A pallet cart's travel gearmotor must be movable, so that its chain can be joined and later tightened by 16 mm of chain length. Your part carries it, flat against a fixed upright plate. Measured from the motor's axis with a new chain, the fixed plate has M8 threads 58 mm straight below, and two more 120 mm from that one, 6 degrees off the vertical toward the driven axle and 14 degrees away from it. The gearmotor has an 80 mm pilot and four M6 threads on a 100 mm circle, at 45 degrees. The chain's two runs lie level, 35 mm above and below the axis; either pulls with up to 2.6 kN, as the cart drives both ways. The chain passes on the fixed plate's far side. A cover lies 77.5 mm above the axis and a floor 77.5 mm below. The yearly need is 300.

Swinging the motor about the lower thread needs no slides. At a radius of 58 mm, 8 degrees move the axis 8 mm, which takes up 16 mm of chain; 1 degree the other way gives slack for joining it.

The plate is 10 mm S235, laser cut, drilled and countersunk. The four motor screws are sunk flush, since this face slides on the fixed plate. The pivot hole is 10.1 mm for a shoulder screw.

Two slots 10 mm wide let the M8 clamp screws pass through the 9 degrees. They are straight: over their 19 mm of travel the true arc departs by less than 0.4 mm, and the screws have 1 mm a side. The clamps see most when the upper run pulls, 93 mm above the pivot: 93/120 of the pull, 2.0 kN. Drawn to 25 N m, the two screws press with about 15 kN each, and at a friction of 0.12 they hold 3.6 kN.

The top edge is an arc about the pivot, 75 mm above the motor's axis, so the plate stays under the cover at every angle. The foot narrows to 32 mm.

CAD program (OpenSCAD, mm):

```openscad
// Swing plate. Carries the travel gearmotor on z = 0, and swings on the fixed plate, which lies against z = 10, to tension the chain.

$fn = 96;
eps = 0.01;

CLEAR = 6.6;  // M6
SINK = 2.24;  // countersink over the thread's diameter, ISO 10642
TRAVEL_PILOT = 80;
TRAVEL_PCD = 100;
TRAVEL_SCREW = 6;
// the gearmotor's plate, and its reach above and below the pivot
SWING_W = 96;
SWING_T = 10;
SWING_TOP = 133;
SWING_FOOT = 16;
PIVOT_BORE = 10.1;
PIVOT_DROP = 58;
CLAMP_R = 120;
CLAMP_ANGLES = [-6, 14];
SWING = [-1, 8];  // degrees; takes up 16 mm of chain, 2 %

PIVOT = [0, -PIVOT_DROP];
half = SWING_W / 2;
foot = -PIVOT_DROP - SWING_FOOT;

// A hole down from z = 0.
module drill(d, depth) {
    translate([0, 0, -depth - eps])
        cylinder(d = d, h = depth + 2 * eps);
}

// A clearance hole, countersunk for ISO 10642.
module sink(d, depth) {
    r = SINK * d / 2;
    drill(CLEAR, depth);
    translate([0, 0, -r])
        cylinder(r1 = 0, r2 = r + eps, h = r + eps);
}

module slot(separation, width) {
    hull()
        for (x = [-separation / 2, separation / 2])
            translate([x, 0])
                circle(d = width);
}

module outline() {
    difference() {
        offset(r = 6) offset(delta = -6)
            intersection() {
                polygon([
                    [-SWING_FOOT, foot], [SWING_FOOT, foot],
                    [half, -half], [half, SWING_TOP],
                    [-half, SWING_TOP], [-half, -half]
                ]);
                translate(PIVOT)
                    circle(r = SWING_TOP, $fn = 360);
            }
        circle(r = TRAVEL_PILOT / 2 + 0.15, $fn = 192);
        translate(PIVOT) {
            circle(d = PIVOT_BORE);
            // the angle leans away from the axle
            for (angle = CLAMP_ANGLES)
                rotate((SWING[0] + SWING[1]) / 2 - angle)
                    translate([0, CLAMP_R])
                        slot(CLAMP_R * (SWING[1] - SWING[0]) * PI / 180, SWING_T);
        }
    }
}

difference() {
    linear_extrude(SWING_T)
        outline();
    for (k = [0 : 3])
        rotate(45 + 90 * k)
            translate([TRAVEL_PCD / 2, 0, SWING_T])
                sink(TRAVEL_SCREW, SWING_T);
}
```
